This part joins two upright arms to the chest of a robot-shaped lamp and swivels by hand to aim the light.

Origin: swivel axis at the pillar's top face, y toward the figure's head, mm. The pillar is 16 in diameter. Its journal is 9.6 in diameter and 6.2 high, and a knob of 16 diameter seats on the journal's end. Under the knob goes a wave washer, 12.6 outside and 10 inside, that gives 15 N at a height of 0.8.

The arms are 6 thick, centred at x = ±26, y = 9, with feet 14.6 wide along y. Each ends in a tenon 10 x 6 and 3 long, with a central pilot for an M3 screw, 8.6 deep. Two fixed screw heads, 5.5 in diameter, stand at (±15.2,-15.7) and reach 1 above the pillar's top. The part must turn 34° each way. A thumb turns it against 0.05 N m. Indoors; 20 a year.

The swivel must feel the same every time, so the washer's working height matters most. The plate is 6 mm thick, which leaves 0.2 mm under the knob. A seat 13 mm across and 0.6 mm deep makes that up to the washer's 0.8 mm.

I print it flat in clear PLA with 0.1 mm layers, because they set the seat's depth. The bore is drilled to 10 mm for the 9.6 mm journal.

From a 16 mm hub two wings reach 31.5 mm out and bend toward the head. This keeps them off the fixed screw heads until 39.5°, when the heads act as stops. At the tips they are 17 mm wide, enough for the arms' feet.

Each arm stands in a mortise 3 mm deep with 0.2 mm of room a side. A countersunk M3 x 10 screw from below pulls it in and leaves the underside flush. At the wing's end the thumb needs about 50 / 30 = 1.7 N.

The model, in build123d:

```python
"""Yoke."""

from build123d import *

M3_CLEAR = 3.4
SUNK_D = 6.72
BED_CHAMFER, LEAD_IN = 0.4, 0.4
FIT = 0.2  # room on each side where printed pieces go into each other
HUB_D = 16
JOURNAL_D = 10
KNOB_GAP = 0.2  # the knob is screwed home on the journal's shoulder, so far above the yoke
WAVE_H = 0.8
WAVE_SEAT_D = 13
PLATE_T = 6  # yoke and arms
YOKE_X, YOKE_Y, YOKE_ROOT, YOKE_R = 31.5, (0.5, 17.5), (-2.5, 1.5), 2.5  # a wing's reach, its edges at the tip and at the root
ARM_X = 23  # their inner faces
TENON_Y, TENON_W, TENON_L = 9, 10, 3  # each is screwed onto the floor of its mortise
ARMS_X = [side * (ARM_X + PLATE_T / 2) for side in (-1, 1)]


def both_sides(half):
    """A closed outline from its right half, listed from the bottom up."""
    return [*half, *[(-x, y) for x, y in reversed(half) if x]]


def at_height(part, z):
    return part.edges().filter_by(Plane.XY).filter_by_position(Axis.Z, z - 0.01, z + 0.01)


with BuildPart() as yoke:
    with BuildSketch() as outline:
        Polygon(*both_sides([(0, YOKE_ROOT[0]), (ARM_X, YOKE_Y[0]), (YOKE_X, YOKE_Y[0]), (YOKE_X, YOKE_Y[1]), (ARM_X, YOKE_Y[1]), (0, YOKE_ROOT[1])]), align=None)
        fillet(outline.vertices().filter_by(lambda v: abs(v.X) > HUB_D), YOKE_R)
        Circle(HUB_D / 2)
    extrude(amount=PLATE_T)
    chamfer(at_height(yoke, PLATE_T), BED_CHAMFER)
    with Locations(Rot(180, 0, 0)):
        CounterSinkHole(JOURNAL_D / 2, JOURNAL_D / 2 + LEAD_IN, PLATE_T, 90)
    with Locations((0, 0, PLATE_T)):  # seat of the wave washer
        Hole(WAVE_SEAT_D / 2, WAVE_H - KNOB_GAP)
    with BuildSketch(Plane.XY.offset(PLATE_T)):  # mortises for the arms
        with Locations(*[(x, TENON_Y) for x in ARMS_X]):
            Rectangle(PLATE_T + 2 * FIT, TENON_W + 2 * FIT)
    extrude(amount=-TENON_L, mode=Mode.SUBTRACT)
    with Locations(*[Location((x, TENON_Y, 0), (180, 0, 0)) for x in ARMS_X]):  # for the arms' screws
        CounterSinkHole(M3_CLEAR / 2, SUNK_D / 2, PLATE_T, 90)

result = yoke.part
```
